This part closes a 178 x 133 mm opening in an incubator's ceiling and carries the blower. The motor sits dry above it; below is near-saturated air at up to 50 °C, wiped with 70% ethanol. We make 3,000 a year.

Positions are from the opening's centre, x right, y rearward, in mm.
- Eight M4 studs hang from the ceiling at (±110.5, ±88), (0, ±88) and (±110.5, 0). Wing nuts, about 100 N each, press your part against a soft seal. The seal is a band 27 mm wide, 241 x 196 outside, and must be squeezed by 0.7 mm.
- Motor: 6 mm shaft at (18, 0), M3 threads 16 to its left and right. A rubber lip turning with the shaft runs on your lower face, on a circle of about 10 mm.
- Blower housing: three M4 fixings at (79, 63), (79, -51) and (-35, -51), undone from below.
- Four sealed M8 fittings at (-77, 57), (-77, 31), (-70, -2) and (-77, -45).

Flatness matters most, because the soft seal only works if it is squeezed between the nuts as well as at them. Over 110.5 mm, a 27 mm strip of 2 mm steel under about 1 N/mm bows 1 x 110.5⁴ / (384 x 193,000 x 18) = 0.11 mm. That is little against 0.7 mm. At 1.2 mm thick it would bow 0.5 mm and lose most of the squeeze.

So it is a flat 2 mm plate of stainless 304, which bears the wet air and the ethanol. It is laser-cut, 241 x 196 mm like the seal, with 8 mm corners, and passivated. All its holes come from the same cut.

The stud holes are 5 mm, which takes up scatter between eight welded studs. The shaft has a 7 mm hole, 0.5 mm clear all round and well inside the lip's 10 mm track. The three 4 mm holes take hardened clinch studs, so the housing comes off by wing nuts while the motor stays. The M8 fittings have 8.4 mm holes.

CAD program (OpenSCAD, mm):

```openscad
// Blower plate.

$fn = 96;

WELL = [122, 250];
WELL_W = 185;
WELL_D = 140;
BLOWER = [140, 250];
PLATE_T = 2;
PLATE_RIM = 28;
PLATE_W = WELL_W + 2 * PLATE_RIM;
PLATE_D = WELL_D + 2 * PLATE_RIM;
PLATE_STUDS = [
    for (a = [-1, 0, 1], b = [-1, 0, 1])
        if (a != 0 || b != 0) [a * (PLATE_W / 2 - 10), b * (PLATE_D / 2 - 10)]
];
MOTOR_SCREWS = [[-16, 0], [16, 0]];
PROBES = [[45, 281], [45, 307]];
NOZZLE = [45, 205];
SAMPLE = [52, 248];
SHAFT_D = 6;
SCROLL_EARS = [[61, 63], [61, -51], [-53, -51]];

// A hole of diameter d at each spot.
module holes(spots, d) {
    for (spot = spots)
        translate(spot) circle(d = d);
}

module oblong(w, h, r) {
    offset(r = r) square([w - 2 * r, h - 2 * r], center = true);
}

linear_extrude(PLATE_T)
    difference() {
        oblong(PLATE_W, PLATE_D, 8);
        holes(PLATE_STUDS, 5);
        translate(BLOWER - WELL) {
            circle(d = SHAFT_D + 1);
            holes(MOTOR_SCREWS, 3.4);
            holes(SCROLL_EARS, 4);
        }
        translate(-WELL)
            holes(concat(PROBES, [NOZZLE, SAMPLE]), 8.4);
    }
```
